In a rewirable plug, this piece presses the cord onto a saddle so that a pull never reaches the wires. Sizes in mm: z up from the tops of two bosses, x from the middle between them.
- Bosses at x ±6.5 take 2.2x9.5 thread-forming screws, heads 4.2 across and 1.8 high.
- The saddle is a trough of radius 5, its bottom at z −4.2.
- Cords are 6 to 8 across, and each must be dented by 0.5 or more.
- The closed cover leaves a room 20.2 long, 7.4 wide and 6.85 high above the bosses.
- Pull on the cord: 60 N along its length.
- Dry indoor use beside mains wiring, flame class V-0. 500,000 a year.

Both ends of the cord range set the height. Shut on the bosses, the clamp must dent a 6 mm cord; raised against the cover, it must still dent one of 8.

I give it an arch of radius 5 with a tooth across the middle, 1.2 wide and 0.6 deep. The tooth's tip is 0.8 above the underside, which leaves 5 mm over the saddle. The bridge is 4.5 high, so it can rise 2.35 and leave 7.35. The dents are 1 mm and 0.65.

The ears are 2.7 thick with 2.6 holes, which clear the screws. If the screws take the pull on the holes' sides, 30 N on 2.2 x 2.7 mm² is 5 MPa. The bridge is 8.4 long and stops 0.2 short of the screw heads.

It is moulded in PBT-GF30 V0, parted at the underside, with arch and holes along the pull.

The part in CadQuery (millimetres):

```python
"""Cord clamp."""

import cadquery as cq

DRAFT = 1
PLAY = 0.1
FIN_T = 1.2
CLAMP_PITCH = 13
CLAMP_W = 7
CLAMP_T = 2.7
BRIDGE_L, BRIDGE_H, BRIDGE_R, BRIDGE_DRAFT, ARCH_H, TOOTH_H = 8.4, 4.5, 0.5, 10, 1.4, 0.6
CLAMP_HOLE = 2.6
CORD_R = 5

bridge_profile = (
    cq.Sketch().rect(BRIDGE_L, CLAMP_W - 2 * PLAY).vertices().fillet(BRIDGE_R).reset()
)
bridge = (
    cq.Workplane("XY", origin=(0, 0, CLAMP_T))
    .placeSketch(bridge_profile)
    .extrude(BRIDGE_H - CLAMP_T, taper=BRIDGE_DRAFT)
)

cord = (
    cq.Workplane("XZ", origin=(0, 0, ARCH_H - TOOTH_H - CORD_R))
    .circle(CORD_R)
    .extrude(CLAMP_W / 2, both=True)
)
arch = (
    cq.Workplane("XZ", origin=(0, -FIN_T / 2, ARCH_H - CORD_R))
    .circle(CORD_R)
    .extrude(CLAMP_W)
)

clamp = (
    cq.Workplane("XY")
    .slot2D(CLAMP_PITCH + CLAMP_W, CLAMP_W)
    .extrude(CLAMP_T, taper=DRAFT)
    .union(bridge)
    .cut(cord)
    .cut(arch)
    .cut(arch.mirror("XZ"))
    .faces(">Z")
    .workplane(origin=(0, 0, 0))
    .rarray(CLAMP_PITCH, 1, 2, 1)
    .hole(CLAMP_HOLE)
)

result = clamp
```
